A belt idler runs on two ball bearings of 4 mm bore, 9 mm outside and 4 mm width, but its fixed axle measures only 2.98 mm. Design what fills the space between them and sets the idler's height. The bearings lie flush with the ends of the idler, which is 10.4 mm long, so there is 2.4 mm between them. Their inner rings are 5.6 mm across at the face, and nothing fixed may touch the ring outside that. The jaws that hold the axle stand 11.5 mm apart, and the turning idler must not rub on them. The belt loads the idler with up to 235 N at a stall. The idler is fitted sideways into its jaws as a unit, so loose shims are unwelcome. Yearly number: 3,200.

One sleeve can do the work of a bush, a distance ring and two shims. It runs through both bearings and has a collar in the middle, 2.4 mm long, that keeps the inner rings apart. Once both bearings are pressed into the idler, the collar can't escape, so the unit goes into its jaws in one piece.

The collar is 5.2 mm across, inside the 5.6 mm of the inner rings. The journals are 3.99 mm and slide into the bearings, and the bore is 3.02 mm for the axle. That leaves a wall of only 0.49 mm, which is backed by the axle inside and the ring outside.

At 11.4 mm long, the sleeve stands 0.5 mm out of each end and keeps the idler off the jaws, with 0.1 mm of play. Brass cuts such a thin wall cleanly. Both journals and the bore are cut in one chucking, so they run true, and the sleeve is then faced to length.

The part in CadQuery (millimetres):

```python
"""Idler spacer. A sleeve through both bearings: its collar keeps it captive between them, and its ends keep the pulley off the jaws."""

import cadquery as cq

PIN_SLIP = 0.02
RING_FIT = 0.01
PULLEY_L = 10.4
IDLER_BEARING = (4, 9, 4)
AXLE_D = 3
SPACER_D = 5.2
SPACER_PROUD = 0.5
SPACER_LEAD = 0.15
SPACER_L = PULLEY_L + 2 * SPACER_PROUD


def spacer_profile():
    """From the lower end to the top of the collar."""
    journal, collar = IDLER_BEARING[0] - RING_FIT, SPACER_PROUD + IDLER_BEARING[2]
    return [(journal - 2 * SPACER_LEAD, 0), (journal, SPACER_LEAD), (journal, collar), (SPACER_D, collar), (SPACER_D, SPACER_L - collar)]


half = spacer_profile()
points = [(0, 0), *half, *[(d, SPACER_L - z) for d, z in half[2::-1]], (0, SPACER_L)]
spacer = (
    cq.Workplane("XZ")
    .polyline([(d / 2, z) for d, z in points])
    .close()
    .revolve(360, (0, 0, 0), (0, 1, 0))
    .faces(">Z")
    .workplane(origin=(0, 0, SPACER_L))
    .hole(AXLE_D + PIN_SLIP)
)

result = spacer
```
